- Keeps a switch lever from sliding off its shaft and covers the shaft's end. It carries none of the switching torque.
- It goes on by hand and comes off by hand when the lever is moved to the switch's other end.
- Datum: the outer face of the lever's hub, which is 33 mm across.
- Shaft: four lobes, about 21.7 mm over them near the end, with a chamfered tip 0.5 mm proud of the hub's face. A groove 2 mm wide and about 0.7 mm deep crosses the lobes, centred 2.75 mm below the face.
- Hub: a 27 mm bore round the shaft, with a steel floor 5.5 mm below the face. The lever is held through this floor and should have little end play.
- Room: 11.5 mm outboard of the hub's face.
- Indoor cabinet; 50,000 a year, one per switch.

Fitting and removal by hand call for a soft snap plug, in one piece. I mould it in LDPE, which stretches enough both to snap over the shaft and to strip off the mould's core.

- **Bead:** it stands 0.5 mm inside the 22.1 mm bore and catches the shaft's groove by about 0.3 mm. Stripping it from the mould strains the tube 0.5 / 11.05 = 4.5%.
- **Slopes:** 15° on the leading side for an easy push on, 35° on the back so that it holds better but still comes off.
- **Tube:** 25 mm outside, which leaves 1 mm to the hub's bore. The tube needs that room to swell as the bead passes over the lobes.
- **Rim:** it ends 5.3 mm below the hub's face, 0.2 mm from the steel floor, so the lever has little end play.
- **Disc:** 33 mm across to match the hub, and 1.2 mm thick. It stands 1.2 mm off the hub's face to let a fingernail in, and this also clears the shaft's tip by 0.7 mm.

The part in CadQuery (millimetres):

```python
"""Cap. A soft plug that keeps the lever on: its bead snaps into the shaft's groove, its rim faces the hub's steel floor. z = 0 is the hub's face."""

from math import radians, tan
import cadquery as cq

FIT = 0.1
PLAY = 0.2
CROSS_D = 22
GROOVE_X = 83.25
LEVER_X = 78.5
EDGE_R = 0.8
HUB_D = 33
HUB_T = 15
CORE_T = 4
CAP_T, CAP_SPIGOT = 1.2, 25
CAP_GAP, CAP_BARB, CAP_LAND, CAP_RAMPS = 1.2, 0.5, 0.3, (15, 35)  # room for a fingernail; the bead's slopes on and off

bore, spigot, rim = (CROSS_D + FIT) / 2, CAP_SPIGOT / 2, (CORE_T - HUB_T) / 2 + PLAY
bead = GROOVE_X - LEVER_X - HUB_T / 2 + PLAY
on, off = (CAP_BARB / tan(radians(slope)) for slope in CAP_RAMPS)
section = [
    (0, CAP_GAP + CAP_T), (0, CAP_GAP), (bore - FIT / 2, CAP_GAP), (bore, bead + CAP_LAND + off), (bore - CAP_BARB, bead + CAP_LAND),
    (bore - CAP_BARB, bead), (bore, bead - on), (bore + FIT, rim), (spigot - FIT, rim), (spigot, CAP_GAP),
    (HUB_D / 2, CAP_GAP), (HUB_D / 2, CAP_GAP + CAP_T),
]
cap = (
    cq.Workplane("XZ")
    .polyline(section)
    .close()
    .revolve(360, (0, 0, 0), (0, 1, 0))
    .faces(">Z")
    .edges()
    .fillet(EDGE_R)
)

result = cap
```
